Around each of a range's seven knobs, a ring should hide the gap behind the knob and the fixings of the control. Measured from the front of the 1 mm panel, on the axis of the 8 mm stem, the knob is 63 mm across with its back 9 mm out, and on the six gas controls it is pushed in 3 mm before it turns. Behind the panel, the control's mounting plate has M4 threads 16 mm to each side of the axis. A 4 mm index mark on the panel, 45 mm above the axis, must stay visible. Greasy hands and cleaners reach it daily, and the yearly need is 21,000.

The same two screws can hold the control and this ring, so I give it a floor. It is a shallow zinc dish, die-cast and nickel-plated, which gives a bright surface that wipes clean and needs no machining.

The floor is 2 mm thick with 4.5 mm holes 32 mm apart. The heads of M4 pan screws end about 5 mm above the panel, and the pushed knob comes down to 6 mm, so it never touches them. A 12 mm hole passes the stem.

The rim stands 11 mm high, 2 mm past the knob's back, and hides the gap at rest. Its bore is 66 mm, 1.5 mm clear of the knob all round. Outside it is 79 mm across at the panel, which leaves 3.5 mm to the index mark, then slopes inward to a rim under 2 mm wide. The bore opens slightly outward, so the casting leaves the die.

CAD program (FreeCAD, mm):

```python
"""Bezel."""

import FreeCAD as App
import Part
from FreeCAD import Vector

CLEAR = 4.5
KNOB_R = 31.5
WALL = 2
BEZEL_R = 39.5
BEZEL_H = 11
BEZEL_SCREWS = 32

bore = KNOB_R + 1.5

profile = Part.makePolygon([
    Vector(6, 0, 0),
    Vector(BEZEL_R, 0, 0),
    Vector(BEZEL_R, 0, 3),
    Vector(bore + 2, 0, BEZEL_H),
    Vector(bore + 0.3, 0, BEZEL_H),
    Vector(bore, 0, WALL),
    Vector(6, 0, WALL),
    Vector(6, 0, 0),
])
body = Part.Face(profile).revolve(Vector(0, 0, 0), Vector(0, 0, 1), 360)

# round the outer rim and the foot of the bore
edges = [
    e for e in body.Edges
    if isinstance(e.Curve, Part.Circle)
    and min(abs(e.Curve.Radius - bore), abs(e.Curve.Radius - (bore + 2))) < 0.01
]
body = body.makeFillet(0.8, edges)

screws = [
    Part.makeCylinder(CLEAR / 2, BEZEL_H, Vector(x, 0, 0))
    for x in (-BEZEL_SCREWS / 2, BEZEL_SCREWS / 2)
]

result = body.cut(screws)
Part.show(result)
```
